- Users bump into this mobile robot, so the emergency stop button in its cabinet wall must sit in a recess, yet still take a slap of the hand.
- Datum: the outer face of the 1.5 mm steel skin, at the centre of a 56 x 52 mm opening with 2 mm corners.
- The button has a 36 mm mushroom head, 22 mm high above its seat, and a 22 mm neck with 12 mm of thread. It should end about level with the skin.
- Behind, the button's 5 mm nut also draws up a 1.5 mm steel yoke that bears on the skin's inside.
- It must go in and come out from outside, because the skin slides off past it.
- Slap load: 200 N. Indoor use, wiped with cleaner.
- 200 a year.

This is a small box with a floor for the button and a rim that stops it on the skin. A mould would not pay for 200 a year, so it is printed in ABS, floor down; only the narrow rim overhangs.

The body is 55.6 x 51.6 mm, 0.2 mm clear of the opening on each side. The rim reaches 1.5 mm over the skin all round: about 330 mm² for a 200 N slap, or 0.6 MPa.

The floor's face lies 20 mm below the skin, so the 22 mm head stands 2 mm proud and just above the 1.5 mm rim. Walls of 1.8 mm leave a hollow of 52 x 48 mm, with 6 to 8 mm round the mushroom. The floor is 3 mm thick with a 22.5 mm hole. With the yoke and nut it uses 9.5 of the neck's 12 mm.

CAD program (build123d, mm):

```python
"""Stop well. Sinks the cabinet's stop button. It goes in from outside, and comes out with its button before the skin slides off; z = 0 is the skin's inside."""

from math import radians, sin, tan
from build123d import *

PANEL_HOLE = 22.5
STOP_SUNK = 20
SKIN_T = 1.5
CAB_STOP_HOLE = (56, 52)
WELL_WALL = 2
WELL_RIM = 1.5
WELL_FLOOR = 3
DOWN = (Align.CENTER, Align.CENTER, Align.MAX)
CENTRE = [(0, 0)]


def level(z):
    return Plane.XY.offset(z)


def outline(points, plane=Plane.XY):
    """A face through corners (u, v). A third number rounds the corner, or chamfers it if it is negative."""
    stops = []
    for k, point in enumerate(points):
        before, here, after = (Vector(*points[i % len(points)][:2]) for i in (k - 1, k, k + 1))
        size = point[2] if len(point) > 2 else 0
        back, on = (before - here).normalized(), (after - here).normalized()
        half = radians(back.get_angle(on)) / 2
        run = size / tan(half) if size > 0 else -size
        crown = here + (back + on).normalized() * (size / sin(half) - size) if size > 0 else None
        stops.append((here + back * run, crown, here + on * run))
    with BuildSketch(plane) as sketch:
        with BuildLine():
            for (start, crown, end), following in zip(stops, stops[1:] + stops[:1]):
                if crown is not None:
                    ThreePointArc(start, crown, end)
                elif (end - start).length > 1e-6:
                    Line(start, end)
                if (following[0] - end).length > 1e-6:
                    Line(end, following[0])
        make_face()
    return sketch.sketch


def slab(x0, x1, y0, y1, radius=0, plane=Plane.XY):
    return outline([(x0, y0, radius), (x1, y0, radius), (x1, y1, radius), (x0, y1, radius)], plane)


def spots(plane, points):
    """Places on one plane or on each of several."""
    return [Location(p) * Pos(*point) for p in (plane if isinstance(plane, list) else [plane]) for point in points]


def holes(plane, points, d, depth):
    with Locations(*spots(plane, points)):
        Cylinder(d / 2, depth, align=DOWN, mode=Mode.SUBTRACT)


w, h = (v / 2 for v in CAB_STOP_HOLE)
floor, play = SKIN_T - STOP_SUNK, 0.2
with BuildPart() as part:
    extrude(slab(play - w, w - play, play - h, h - play, 2, level(SKIN_T)), STOP_SUNK + WELL_FLOOR, dir=(0, 0, -1))
    extrude(slab(-w - WELL_RIM, w + WELL_RIM, -h - WELL_RIM, h + WELL_RIM, 3, level(SKIN_T)), WELL_RIM, dir=(0, 0, 1))
    extrude(slab(WELL_WALL - w, w - WELL_WALL, WELL_WALL - h, h - WELL_WALL, 2, level(floor)), 2 * STOP_SUNK, dir=(0, 0, 1), mode=Mode.SUBTRACT)
    holes(level(floor), CENTRE, PANEL_HOLE, WELL_FLOOR)

result = part.part
```
